On desks and smooth floors, a small toy robot drives and stops by the grip of two tyres, so 100 a year are needed. Each goes on a rim 30 mm across and 3.6 mm wide, with a peaked bead 0.5 mm high and 1.6 mm wide round its middle, 2 mm in from the robot's side, on an axle 18 mm above the floor. It carries up to 1.2 N, and the wheel well leaves 18.8 mm round the axle and 4.8 mm of width.

An axle height of 18 mm makes the tyre 36 mm across. In a well 4.8 mm wide, a 4 mm tread keeps 0.8 mm clear on its inner side and ends flush with the outside.

It must hold on the rim without glue, so that a worn one can be changed. The bore is 29.7 mm, which stretches by 1% on the rim. An inner groove, 31 mm across and 1.6 mm wide, takes the bead and stops the tyre creeping sideways. To pass the bead the bore stretches by just over 4%, which TPU does easily by hand.

I turn it from TPU tube: bore, groove and tread come from one set-up and run true to each other, and a hundred a year don't justify a mould. The tread's edges are rounded by 0.6 mm.

The part in FreeCAD (millimetres):

```python
"""Tyre. As made, 0.15 under the rim all round; a groove takes the rim's bead."""

import FreeCAD as App
import Part
from FreeCAD import Vector

WHEEL_D = 36
TREAD = 4
TYRE_EDGE_R = 0.6
HUB_D = 30
TYRE_GRIP = 0.15
BEAD_W, BEAD_H = 1.6, 0.5  # keeps the tyre on its rim
TYRE_BORE, TYRE_GROOVE_D = HUB_D - 2 * TYRE_GRIP, HUB_D + 2 * BEAD_H

tyre = Part.makeCylinder(WHEEL_D / 2, TREAD, Vector(0, 0, -TREAD / 2))
rims = [e for e in tyre.Edges if isinstance(e.Curve, Part.Circle)]
tyre = tyre.makeFillet(TYRE_EDGE_R, rims)

bore = Part.makeCylinder(TYRE_BORE / 2, TREAD + 2, Vector(0, 0, -TREAD / 2 - 1))
groove = Part.makeCylinder(TYRE_GROOVE_D / 2, BEAD_W, Vector(0, 0, -BEAD_W / 2))
tyre = tyre.cut(bore).cut(groove)

result = tyre
Part.show(result)
```
